The floating cover of a mower stands on four sprung posts, and this part links a post's spring to the cover; 80,000 a year. From the spring's upper end as zero, a soft snap socket in the cover has its ball seat, 11.2 mm in diameter, centred at 12 mm. The socket's mouth narrows to 10.3 mm. Below zero, the coil spring (2.5 mm wire, 10 mm inside) must hold the part without glue. A rubber bellows with a cuff of 19 mm inside diameter has to grip it at 0 to 3 mm. In a collision the ball takes 22 N sideways and the post leans by up to 17°. Rain and dust reach the ball.

A ball that turns dry in a soft socket and a spigot that a spring snaps onto both suit acetal: it is slippery, springy and takes up little water.

The ball is 11 mm across on a 7 mm neck. The slim neck lets the post lean by 17° without touching the socket's mouth. Stress stays low: 22 N x 7 mm on the hollow neck is about 5 MPa.

The spigot is 10.3 mm thick, so it opens the spring by 0.3 mm and is gripped. Next to the shoulder it drops to 9.9 mm, where the last coil snaps in. A disc of 20 mm stretches the bellows' cuff by 5% and seals it.

The mould parts along the axis. A core pin from below and two grooves round the ball keep thick sections from sinking. The gate sits on a flat, 0.7 mm deep, on the ball's pole, where nothing slides.

CAD program (CadQuery, mm):

```python
"""Ball stud. The spring's upper end lies at z = 66 (STUD_Z), the ball above it. Parted along its axis; the flat on its pole takes the gate."""

import cadquery as cq

THIN = 2.0
GATE_FLAT = 0.7  # a gate's vestige stays under this
SPIGOT_D = 10
SPIGOT_L = 8
STUD_Z = 66
BALL_Z = 78
BALL_D = 11
STUD_NECK = 7
SPRING_GRIP, SPRING_NECK = 0.3, (9.9, 2.3)  # the spigot opens the spring's coils by the first figure, and the last coil snaps into its neck: across, long


def turned(profile):
    """A solid of revolution about z from corners (r, z)."""
    return cq.Workplane("XZ").polyline(profile).close().revolve(360, (0, 0, 0), (0, 1, 0))


STUD_TOP = BALL_Z + BALL_D / 2 - GATE_FLAT
STUD_CORE = [(0, STUD_TOP - THIN), (1.1, STUD_TOP - THIN), (1.25, STUD_Z + 4), (2.5, STUD_Z + 1), (2.7, STUD_Z - SPIGOT_L)]

foot, spigot, neck, barb = STUD_Z - SPIGOT_L, (SPIGOT_D + SPRING_GRIP) / 2, SPRING_NECK[0] / 2, STUD_Z - SPRING_NECK[1]
stud = turned([(0, foot), (spigot - 0.6, foot + 0.1), (spigot, foot + 0.8), (spigot, barb), (neck, barb), (neck, STUD_Z),
               (7.1, STUD_Z), (10, STUD_Z + 0.2), (10, STUD_Z + 2.7), (STUD_NECK / 2 + 1, STUD_Z + 3), (STUD_NECK / 2, STUD_Z + 5), (STUD_NECK / 2, BALL_Z), (0, BALL_Z)])
stud = stud.union(cq.Workplane("XY").sphere(BALL_D / 2).translate((0, 0, BALL_Z)))
groove = turned([(STUD_NECK / 2, -0.55), (7, -0.7), (7, 0.7), (STUD_NECK / 2, 0.55)])
for dz in (-2.2, 2.2):  # coring grooves
    stud = stud.cut(groove.translate((0, 0, BALL_Z + dz)))
stud = stud.cut(turned([*STUD_CORE, (0, foot)]))
stud = stud.cut(cq.Workplane("XY", origin=(0, 0, STUD_TOP)).rect(2 * BALL_D, 2 * BALL_D).extrude(BALL_D))

result = stud
```
